Two 6001 ball bearings (12 x 28 x 8 mm) carry the intermediate shaft of a robot's belt drive. They share one 28 mm housing bore, with 14 mm between their facing sides. This part keeps their outer rings apart while two screws hold the stack down against a shoulder of 24 mm bore. A second sleeve, 16 mm across, turns with the shaft inside it and keeps the inner rings apart by the same 14 mm. Any difference between the two lengths loads the balls or leaves play. The need is 500 a year.

Length is what matters here. The sleeve is turned from C45, parted off and then faced to 14 mm, within 0.02 mm of the inner sleeve's length, because a parted end is neither flat nor exact enough to set two bearings.

The outside is 27.9 mm, so it drops into the 28 mm bore and does not fight the bearings for their place. The bore is 24 mm, like the housing's shoulder, so both bearings are supported on the same part of their outer rings. It leaves 4 mm all round to the turning sleeve. The wall is 1.95 mm, ample for the light clamping of two small screws.

The screws clamp the stack only if it stands proud of the housing. It is 8 + 14 + 8 = 30 mm at most, for each bearing may be up to 0.12 mm under its width. In a bore 30 mm deep, which the housing has now, the screws' washers land on the housing and leave the stack up to 0.24 mm of play. I therefore ask the housing's designer to bring its top face down by 0.4 mm, so that the bore is 29.6 mm deep and the stack stands 0.16 to 0.4 mm proud. The sleeve suits that bore at 14 mm; a longer one would need a longer inner sleeve too.

The part in CadQuery (millimetres):

```python
"""Outer spacer."""

import cadquery as cq

IDLER_BEARING, IDLER_BEARING_Z = (12, 17.1, 28, 8), (274, 296)  # 6001

OUTER_SPACER = (24, IDLER_BEARING[2] - 0.1)
SPACER_L = IDLER_BEARING_Z[1] - IDLER_BEARING_Z[0] - IDLER_BEARING[3]


def spacer(bore, outside):
    return cq.Workplane("XY").circle(outside / 2).circle(bore / 2).extrude(SPACER_L)


result = spacer(*OUTER_SPACER)
```
